We need 200,000 a year of the insulating half of a 1500 V outdoor fuse holder that plugs into a solar connector. Heights run from its open rim: a spigot, 18.5 to 18.1 mm across and 22 long, enters with a 1.5 O-ring on a 16 root at 18.5 and two catches 9 wide, 19.4 to 21.6 across, hooked to 23.4 at 7.15; a fuse with 10.3 caps ends at 54.2 in a six-jawed clip seated at 55.9 and dished 0.5; and a contact, 4.4 across to 65.7 and 5.4 to 77.7, goes in from the tip at 80, which a 6.3 x 2 bush closes. The connector's face meets it at 57.5, with a 9.7 mouth 5 deep, an 8.1 bore 23 deep and two slots, 5.5 wide and 11.4 to 15.4 across, with sills 7 deep; each joint holds 80 N, watertight, and opens only by tool.

Flame-retardant polycarbonate, injection moulded, gives insulation, springs and sealing faces in one piece.

- **Collar:** 26 mm across. Two channels lead the catches to windows at 7 to 12.8 and key the halves. A bar 2.5 wide crosses each window, so a forked tool is needed. Above the windows a ramp leads the O-ring into its land, which narrows to 18.3.
- **Chamber:** six ribs with 20° ramps gather the fuse's free cap and centre it for the clip.
- **Nose:** 8.0 across, with a 9.2 step for a 7 x 1.5 O-ring on a 7.25 root; that squeezes the cord by about 18% in the 9.7 mouth. The wall round the contact's 5.4 barrel is 1.1 to 1.25 mm.
- **Latch arms:** 1.5 mm thick at the root and 1.0 at the neck, overlapping the sills by 0.5. At 40 N each the neck sees about 54 MPa, close to yield, so this needs a test.

The model, in CadQuery:

```python
"""Plug housing."""

from math import radians, tan
import cadquery as cq

END_D, GRIP_D, COLLAR_D = 18, 20.2, 26
SEAM = 60
COLLAR_L, PLUG_STRAIGHT, SHOULDER = 26, (34, 39), 57.5
RIM_R = 2
EDGE = 0.3
LEAD_IN = 1
DRAFT = 1
BORE_DRAFT = 0.55
FLANK_DRAFT = 4
FLUTES = 12
PLUG_FLUTE = [(25, 13.3, 1.5), (28, 11, 2.2), (32, 9.5, 2.8), (36, 9.2, 3), (40, 9.2, 3),
              (44, 9.2, 2.8), (48, 9.1, 2.3), (52, 9, 1.7), (55, 8.9, 1.2), (58, 8.8, 0.7)]
NOSE_D = 8
NOSE_L, STEP_D, STEP_L, STEP_BLEND = 22.5, 9.2, 4.5, 0.9
GUARD_D = 6.3
GUARD_L = 2
SOCKET_SETBACK = GUARD_L + EDGE  # no deeper, so that the connector's pin passes the waist of the spring band inside the contact
PLUG_L = SHOULDER + NOSE_L
POCKET_R = 0.5
LATCH = dict(root=6, neck=6.5, tip=6.8, front=7.5, barb=0.7, width=5)
CATCH = dict(root=9.7, neck=9.7, tip=10, front=10.8, barb=0.9, width=9)
ARM_L, ARM_FOOT, ARM_TIP, BARB_LAND = 10.5, 0.4, 0.4, 0.8
ARM_PLAY, ARM_SIDE_PLAY, OVERTRAVEL = 0.2, 0.5, 0.15
HOOK = 15  # barbs and sills are undercut by this angle, so that a pull draws them together
SILL = 7
CATCH_LINTEL = 12.8
CATCH_BAR_X = 12
CATCH_WINDOW_X = 9.4
BAR_W = 2.5
BARB_Z = SILL + OVERTRAVEL
SPIGOT_L = 22
LAND_D = 18.3
SEAL_RAMP = 4
CATCH_SLOT_X = 7.5
CHAMBER_D, CHAMBER_FLOOR, THROAT_D, THROAT_Z = 13, 28.5, 14.5, 30
GUIDE_D = 10.6
GUIDE_W = 1.8
GUIDE_RAMP = 20
PLUG_GUIDE_L = 22
GUIDE_TURN = 180 / FLUTES
RING_GROOVE_W = 1.9
RING_GROOVE_R = 0.3
NOSE_ROOT_D = 7.25
NOSE_RING_Z = SHOULDER + 2.2
FUSE_L = 85
FUSE_PLAY = 1
CLIP_T = 0.5
DISH_D = 5.4
DISH_H = 0.5
JAWS = 6
SHANK_D, SEAT_PLAY, END_FLOAT = 4.4, 0.1, 0.2
CLINCH_H = 0.7
SOCKET_D = 5.4
SOCKET_DEPTH = 10.5
SOCKET_FLOOR = 1.5
FUSE_STOP = CLIP_T + CLINCH_H - DISH_H
FUSE_Z = CHAMBER_FLOOR + FUSE_STOP
CHAMBER_ROOF = FUSE_Z + FUSE_L + FUSE_PLAY + FUSE_STOP - SEAM
SOCKET_Z = CHAMBER_ROOF + DISH_H
SOCKET_L = PLUG_L - SOCKET_SETBACK - SOCKET_Z
SOCKET_SHANK_L = SOCKET_L - SOCKET_DEPTH - SOCKET_FLOOR


def drafted(length, angle=BORE_DRAFT):
    return length * tan(radians(angle))


def drafted_prism(outline, length, angle):
    """A prism on an outline, narrowing by the draft angle and keeping its corners sharp."""
    near = outline.val()
    far = near.offset2D(-drafted(length, angle), "intersection")[0].translate(outline.plane.zDir * length)
    return cq.Workplane(obj=cq.Solid.makeLoft([near, far]))


def revolved(points):
    """The solid between the axis and an outline of radii and heights."""
    outline = [(0, points[0][1]), *points, (0, points[-1][1])]
    return cq.Workplane("XZ").polyline(outline).close().revolve(360, (0, 0, 0), (0, 1, 0))


def ring_groove(r, root_d, z):
    """Corners of an O-ring's groove in a wall of radius r, going up."""
    half, flank = RING_GROOVE_W / 2, drafted(r - root_d / 2, FLANK_DRAFT)
    return [(r, z - half - flank), (root_d / 2, z - half), (root_d / 2, z + half), (r, z + half + flank)]


def flutes(rows):
    """The scoops round a grip."""
    rings = [cq.Wire.makeCircle(r, cq.Vector(floor + r, 0, z), cq.Vector(0, 0, 1)) for z, floor, r in rows]
    flute = cq.Workplane(obj=cq.Solid.makeLoft(rings))
    return [flute.rotate((0, 0, 0), (0, 0, 1), (k + 0.5) * 360 / FLUTES) for k in range(FLUTES)]


def arms(z, root, neck, tip, front, barb, width):
    """Two sprung arms with hooked outward barbs, standing on height z."""
    outline = (
        cq.Workplane("XZ", origin=(0, 0, z))
        .polyline([(root, ARM_FOOT), (root - EDGE, -EDGE), (front + EDGE, -EDGE), (front, ARM_FOOT),
                   (front, BARB_Z + drafted(barb, HOOK)), (front + barb, BARB_Z), (front + barb, BARB_Z + BARB_LAND),
                   (tip + ARM_TIP, ARM_L), (tip, ARM_L), (neck, SILL)])
        .close()
    )
    half = drafted_prism(outline, width / 2, BORE_DRAFT)
    arm = half.union(half.mirror("XZ"))
    return arm.union(arm.mirror("YZ"))


def channels(length, back, arm):
    """Two ways for a pair of arms, from a housing's end up into its windows."""
    front = arm["front"] + ARM_PLAY - drafted(length - SILL)
    depth, width, growth = front - back, arm["width"] + ARM_SIDE_PLAY, 2 * drafted(length)
    way = (
        cq.Workplane("XY", origin=((back + front) / 2, 0, length))
        .rect(depth, width)
        .workplane(offset=-length)
        .rect(depth + growth, width + growth)
        .loft()
    )
    return way.union(way.mirror("YZ"))


def guide_ribs(floor, length):
    """Ribs that hang from a chamber's roof between the clip's jaws; they lead the fuse in and bear its side load."""
    depth = (LAND_D - GUIDE_D) / 2
    ramp = depth / tan(radians(GUIDE_RAMP))
    loss = 2 * drafted(length + ramp)
    rib = (
        cq.Workplane("XY", origin=((GUIDE_D + depth) / 2, 0, floor))
        .rect(depth, GUIDE_W)
        .workplane(offset=-(length + ramp))
        .rect(depth - loss, GUIDE_W - loss)
        .loft()
    )
    ribs = rib
    for k in range(1, JAWS):
        ribs = ribs.union(rib.rotate((0, 0, 0), (0, 0, 1), k * 360 / JAWS))
    lead = cq.Solid.makeCone(GUIDE_D / 2, LAND_D / 2, ramp, cq.Vector(0, 0, floor - length), cq.Vector(0, 0, -1))
    return ribs.cut(cq.Workplane(obj=lead)).rotate((0, 0, 0), (0, 0, 1), GUIDE_TURN)


def contact_seat(floor, way, shank_l, head_d):
    """Corners from a chamber's floor, past the clip's dish and the contact's shank, to the ledge under its head."""
    dish, seat = DISH_D / 2 + EDGE, (SHANK_D + SEAT_PLAY) / 2
    sunk, ledge = floor + way * DISH_H, floor + way * (DISH_H + shank_l - END_FLOAT)
    return [(CHAMBER_D / 2, floor - way * LEAD_IN / 2), ((CHAMBER_D - LEAD_IN) / 2, floor), (dish + DISH_H, floor),
            (dish, sunk), (seat + drafted(shank_l), sunk), (seat, ledge), ((head_d + SEAT_PLAY) / 2, ledge)]


def pockets(x, z0, z1, web, web_x, arm):
    """Four drafted pockets outside x; they leave a web from web_x outward and a sloped sill for an arm."""
    window = (
        cq.Workplane("XZ")
        .moveTo(x + COLLAR_D / 4, (z0 + z1) / 2)
        .rect(COLLAR_D / 2 - 2 * POCKET_R, z1 - z0 - 2 * POCKET_R)
        .offset2D(POCKET_R)
    )
    edge, top = arm["front"] + ARM_PLAY, z0 + drafted(LEAD_IN, HOOK)
    sill = (
        cq.Workplane("XZ")
        .polyline([(edge - LEAD_IN, top), (web_x, z0 - drafted(web_x - edge, HOOK)), (web_x, top)])
        .close()
    )
    room = (
        drafted_prism(window, COLLAR_D / 2, -DRAFT)
        .union(drafted_prism(sill, COLLAR_D / 2, -DRAFT))
        .cut(cq.Workplane("XY", origin=(web_x + COLLAR_D / 2, 0, z0)).box(COLLAR_D, web, COLLAR_D))
    )
    room = room.union(room.mirror("XZ"))
    return room.union(room.mirror("YZ"))


def plug_hollow():
    land, land_top = LAND_D / 2, SPIGOT_L + EDGE
    seat = contact_seat(CHAMBER_ROOF, 1, SOCKET_SHANK_L, SOCKET_D)
    mouth, guard, (bore, ledge) = land + drafted(land_top), PLUG_L - GUARD_L, seat[-1]
    # Sealing land, fuse chamber, contact seat, bore of the nose and seat of the finger guard
    hollow = revolved([(mouth + LEAD_IN / 2, 0), (mouth, LEAD_IN), (land, land_top), (THROAT_D / 2, THROAT_Z),
                       *seat, (bore + drafted(guard - ledge), guard),
                       (GUARD_D / 2 - drafted(GUARD_L, DRAFT), guard), (GUARD_D / 2, PLUG_L)])
    hollow = hollow.cut(guide_ribs(CHAMBER_ROOF, PLUG_GUIDE_L))
    # Channels key the halves by the catches; a ramp leads the O-ring from them into its land
    hollow = hollow.union(channels(CATCH_LINTEL + EDGE, CATCH_SLOT_X, CATCH))
    ramp = (
        cq.Workplane("XZ", origin=(0, 0, CATCH_LINTEL))
        .polyline([(-CATCH["tip"], 0), (CATCH["tip"], 0), (CATCH_SLOT_X, SEAL_RAMP), (-CATCH_SLOT_X, SEAL_RAMP)])
        .close()
        .extrude((CATCH["width"] + ARM_SIDE_PLAY) / 2, both=True)
    )
    return hollow.union(ramp)


collar, grip, end, step, nose = COLLAR_D / 2, GRIP_D / 2, END_D / 2, STEP_D / 2, NOSE_D / 2
# The collar's flare runs out tangent to the straight grip
flare_x, flare_z = collar - EDGE - grip, PLUG_STRAIGHT[0] - COLLAR_L
flare_r = (flare_x**2 + flare_z**2) / (2 * flare_x)
groove = ring_groove(step, NOSE_ROOT_D, NOSE_RING_Z)

housing = (
    cq.Workplane("XZ")
    .moveTo(0, 0)
    .lineTo(collar - EDGE, 0)
    .lineTo(collar, EDGE)
    .lineTo(collar, COLLAR_L - RIM_R / 2)
    .radiusArc((collar - EDGE, COLLAR_L), -RIM_R)
    .radiusArc((grip, PLUG_STRAIGHT[0]), flare_r)
    .lineTo(grip, PLUG_STRAIGHT[1])
    .tangentArcPoint((end, SHOULDER - drafted(end - step, DRAFT)), relative=False)
    .lineTo(step, SHOULDER)
    .lineTo(*groove[0])
    .lineTo(*groove[1])
    .lineTo(*groove[2])
    .lineTo(*groove[3])
    .lineTo(step, SHOULDER + STEP_L - STEP_BLEND)
    .tangentArcPoint((nose, SHOULDER + STEP_L), relative=False)
    .lineTo(nose, PLUG_L - EDGE)
    .lineTo(nose - EDGE, PLUG_L)
    .lineTo(0, PLUG_L)
    .close()
    .revolve(360, (0, 0, 0), (0, 1, 0))
    .edges("%CIRCLE")
    .filter(lambda e: abs(e.radius() - NOSE_ROOT_D / 2) < 1e-6)
    .fillet(RING_GROOVE_R)
)
for flute in flutes(PLUG_FLUTE):
    housing = housing.cut(flute)
housing = housing.cut(pockets(CATCH_WINDOW_X, SILL, CATCH_LINTEL, BAR_W, CATCH_BAR_X, CATCH))
housing = housing.cut(plug_hollow())
housing = housing.union(arms(SHOULDER, **LATCH))

result = housing
```
